Floor of a tabletop air-pump unit; it carries everything inside. Datum: table, under the unit's middle.

- Housing wall stands on it at z = 14: outline 170 x 140 mm, corners R32, +y side bowed R400, with an inner rebate 1.25 deep and 2.6 high.
- Top: screwed from below at (±66, ±49), bosses ending at z = 66.
- Three 62 g pumps along x, axes y = 0 and ±30, z = 22.5, from x = −74 to −16. Motors (24.4 mm) wear 2 mm foam at x = −62 to −44.
- Battery 56 x 68 x 19 mm, 150 g, centred at x = 42.
- Manifold, 10 mm thick, x = −3 to 7, lower edge z = 10.55.
- Pump clamp at z = 39, screws (−50, ±56), (−14, ±56); valve bracket at z = 29.3, screws (14, ±45), (57, ±45). All screws 2.9 mm.
- Feet 16 mm across, 3 high.
- Pumps draw 6 L/min from inside.
- 200 g shock; 20,000 a year.

In a 200 g fall the battery pushes with about 290 N. Each rib of its cradle is therefore backed by four buttresses. The pumps lie in ribbed saddles of 27.1 mm bore, which squeeze the foam by a third. Buttresses stand 0.5 mm clear of both pump ends: they stop a fall but pass on no noise.

Four hollow posts rise to z = 66, so short screws, driven up inside them, clamp base, wall and top together, and the feet hide the holes. Shorter posts carry clamp and bracket. Two notched ribs hold the manifold, and fifteen slots let air in.

ABS suits one large moulding with 2.4 mm walls. All posts are drafted and cored from below, leaving about 1.5 mm of wall, because solid ones would sink and cool slowly. A lip 1.1 mm thick and 2.4 high locates the housing wall.

CAD program (CadQuery, mm):

```python
"""Base."""

import math
import cadquery as cq

UNIT_L, UNIT_W, UNIT_R, UNIT_BOW_R = 170, 140, 32, 400
WALL = 2.4
FOOT_H = 3
BASE_TOP = 14
BODY_TOP = 67
LIP_H = 2.4
LIP_T = 1.1
FLOOR = FOOT_H + WALL
BODY_INSET = (1.8, 3.8)
CASE_POSTS, CASE_POST_TOP = [(x, y) for x in (-66, 66) for y in (-49, 49)], 66
SCREW_D = 2.9
PILOT_D = 2.3
CLEAR_D = 3.4
PUMP_YS, PUMP_Z, PUMP_FACE = (-30, 0, 30), 22.5, -16
PUMP_HEAD_L = 27
MOTOR_D = 24.4
MOTOR_L = 31
NOZZLE_Z = 5.5
SLEEVE_T = 2
CRADLE_XS = (-58, -47)
PUMP_PLAY, PUMP_STOP_Y, PUMP_STOP_TOP = 0.5, 7.5, PUMP_Z + 2  # two buttresses stand behind each motor and two before each head, just clear, so that they pass on no noise
SUCTION_Z = PUMP_Z - NOZZLE_Z
RAIL_Z = 39
MANIFOLD_X, MANIFOLD_T, LID_T, CHAMBER_W, MANIFOLD_WALL = -3, 8, 2, 8.5, 2.2
VALVE_H = 15
BRACKET_T = 2.2
BRACKET_SCREWS = [(x, y) for x in (14, 57) for y in (-45, 45)]
BRACKET_Z = RAIL_Z - VALVE_H / 2 - BRACKET_T
BATTERY = (56, 68, 19)
BATTERY_X = 42
CRADLE_TOP = FLOOR + 15
BUTTRESS_T, BUTTRESS_L, BUTTRESS_PITCH, BUTTRESSES = 1.3, 8, 8, 4  # behind each rib of the battery's cradle; they bear a fall of 200 g with 35 N/mm2 at most
CLAMP_Z = 39
CLAMP_SCREWS = [(x, y) for x in (-50, -14) for y in (-56, 56)]


def row(pitch, count=5):
    return [(k - (count - 1) / 2) * pitch for k in range(count)]


def group(shapes):
    """Several solids on one workplane, to be joined or cut in one go."""
    return cq.Workplane("XY").newObject(shapes)


def post(x, y, root, tip, d, draft=0.6):
    """A boss, or the pin that cores one, from z = root to z = tip, where it measures d."""
    length = abs(tip - root)
    return cq.Solid.makeCone(d / 2 + length * math.tan(math.radians(draft)), d / 2, length, cq.Vector(x, y, root), cq.Vector(0, 0, tip - root))


def rib(x0, x1, y0, y1, root, tip, draft=0.6):
    """A drafted block from z = root to z = tip, where it has the given outline."""
    grow = abs(tip - root) * math.tan(math.radians(draft))
    outlines = [
        cq.Wire.makePolygon([cq.Vector(x0 - g, y0 - g, z), cq.Vector(x1 + g, y0 - g, z), cq.Vector(x1 + g, y1 + g, z), cq.Vector(x0 - g, y1 + g, z)], close=True)
        for g, z in ((grow, root), (0, tip))
    ]
    return cq.Solid.makeLoft(outlines, True)


def rod(d, start, end):
    start, end = cq.Vector(*start), cq.Vector(*end)
    return cq.Solid.makeCylinder(d / 2, (end - start).Length, start, end - start)


def unit_outline(inset, more=0, z=0):
    """The housing's plan, set in at the ends and along the sides; the user's side is bowed."""
    x, y, bow = UNIT_L / 2 - inset[0] - more, UNIT_W / 2 - inset[1] - more, UNIT_BOW_R - more
    corner = y - bow + math.sqrt(bow**2 - x**2)
    plan = (
        cq.Workplane("XY", origin=(0, 0, z))
        .moveTo(-x, corner)
        .lineTo(-x, -y)
        .lineTo(x, -y)
        .lineTo(x, corner)
        .threePointArc((0, y), (-x, corner))
        .close()
        .val()
    )
    return plan.fillet2D(UNIT_R - inset[0] - more, plan.Vertices())


def lean(z):
    """How far the outside has leant in at a height."""
    if z <= BASE_TOP:
        return ((BASE_TOP - z) * 0.04,) * 2
    return tuple(inset * (z - BASE_TOP) / (BODY_TOP - BASE_TOP) for inset in BODY_INSET)


def hull(z0, z1, more=0):
    """The housing between two heights, more under its outside."""
    return cq.Workplane(obj=cq.Solid.makeLoft([unit_outline(lean(z), more, z) for z in (z0, z1)], True))


SADDLE_D = MOTOR_D + 2 * SLEEVE_T - 1.3  # the foam sleeves are squeezed by a third


def saddles(root, tip):
    """Two ribs that take the three pumps by their sleeves."""
    reach = PUMP_YS[-1] + SADDLE_D / 2 + 1.6
    pumps = [rod(SADDLE_D, (-UNIT_L, y, PUMP_Z), (0, y, PUMP_Z)) for y in PUMP_YS]
    return [rib(x - 0.65, x + 0.65, -reach, reach, root, tip).cut(*pumps) for x in CRADLE_XS]


def buttress(length, top, heel=FLOOR):
    """A gusset that backs a face at x = 0 up to top, and falls to heel at x = length."""
    return (
        cq.Workplane("XZ")
        .polyline([(-1, 0), (length + 1, 0), (length + 1, heel - 0.4), (length, heel), (BUTTRESS_T, top), (-1, top)])
        .close()
        .extrude(BUTTRESS_T, both=True)
        .intersect(cq.Workplane(obj=rib(0, length, -BUTTRESS_T / 2, BUTTRESS_T / 2, FLOOR - 0.5, top + 1)))
        .val()
    )


def place(gusset, x, y, turn=0):
    return gusset.moved(cq.Location(cq.Vector(x, y, 0), cq.Vector(0, 0, 1), turn))


def buttresses():
    """They stop the pumps at both ends, and back the battery's cradle; those next to an end wall run into it."""
    (x, y, _), wall = BATTERY, UNIT_L / 2 - WALL + 0.4
    motors, cradle = PUMP_FACE - PUMP_HEAD_L - MOTOR_L - PUMP_PLAY, x / 2 + 1
    behind, ahead = buttress(wall + motors, PUMP_STOP_TOP, BASE_TOP - 1), buttress(BUTTRESS_L + 3, PUMP_STOP_TOP)
    tied, free = buttress(wall - BATTERY_X - cradle, CRADLE_TOP - 1, BASE_TOP - 1), buttress(BUTTRESS_L, CRADLE_TOP - 1)
    found = []
    for pump in PUMP_YS:
        for off in (-PUMP_STOP_Y, PUMP_STOP_Y):
            found += [place(behind, motors, pump + off, 180), place(ahead, PUMP_FACE + PUMP_PLAY, pump + off)]
    for off in row(BUTTRESS_PITCH, BUTTRESSES):
        found += [place(tied, BATTERY_X + cradle, off), place(free, BATTERY_X - cradle, off, 180)]
        found += [place(free, BATTERY_X + 2 + off, side * (y / 2 + 1.1), side * 90) for side in (-1, 1)]
    return found


VENTS = [(x, y) for x in (-38, -33, -28, -23, -18) for y in (-30, 0, 30)]
MANIFOLD_LOW = SUCTION_Z - CHAMBER_W / 2 - MANIFOLD_WALL

root, (x, y, _) = FLOOR - 0.5, BATTERY
room = hull(FLOOR, BASE_TOP, WALL).faces("<Z").edges().fillet(5 - WALL)
mouth = cq.Solid.extrudeLinear(unit_outline((0, 0), WALL, BASE_TOP), [], cq.Vector(0, 0, LIP_H))

base = (
    hull(FOOT_H, BASE_TOP)
    .faces("<Z")
    .edges()
    .fillet(5)
    .union(hull(BASE_TOP, BASE_TOP + LIP_H, WALL - LIP_T))
    .cut(room)
    .cut(cq.Workplane(obj=mouth))
    .union(group([post(*at, root, CASE_POST_TOP, 9.2) for at in CASE_POSTS]))
    .union(group([*saddles(root, PUMP_Z - 3), *buttresses()]))
    .union(group([post(*at, root, CLAMP_Z, 2 * SCREW_D) for at in CLAMP_SCREWS] + [post(*at, root, BRACKET_Z, 2 * SCREW_D) for at in BRACKET_SCREWS]))
)

for side in (-1, 1):
    wall = side * (y / 2 + 1.1)
    end = BATTERY_X + side * (x / 2 + 1)
    base = base.union(
        group(
            [
                rib(BATTERY_X - 12, BATTERY_X + 16, wall - 0.6, wall + 0.6, root, CRADLE_TOP),
                rib(end - 0.65, end + 0.65, -13.5, 13.5, root, CRADLE_TOP),
                rib(MANIFOLD_X - 4, MANIFOLD_X + MANIFOLD_T + LID_T + 4, side * 17 - 0.7, side * 17 + 0.7, root, PUMP_Z),
            ]
        )
    )
    base = base.cut(group([rib(MANIFOLD_X - 0.15, MANIFOLD_X + MANIFOLD_T + LID_T + 0.15, side * 17 - 3, side * 17 + 3, PUMP_Z + 1, MANIFOLD_LOW)]))

base = base.cut(group([post(*at, FOOT_H, CASE_POST_TOP - 2, 6.2) for at in CASE_POSTS]))
base = base.cut(group([rod(CLEAR_D, (*at, CASE_POST_TOP - 3), (*at, CASE_POST_TOP)) for at in CASE_POSTS]))
for top, places in ((CLAMP_Z, CLAMP_SCREWS), (BRACKET_Z, BRACKET_SCREWS)):
    base = base.cut(group([post(*at, top, top - 10, PILOT_D - 0.1, 0.5) for at in places]))
    base = base.cut(group([post(*at, FOOT_H, top - 11.5, 2.8, 0.8) for at in places]))

base = base.cut(cq.Workplane("XY", origin=(0, 0, FOOT_H)).pushPoints(VENTS).slot2D(20, 2, 90).extrude(WALL))

result = base
```
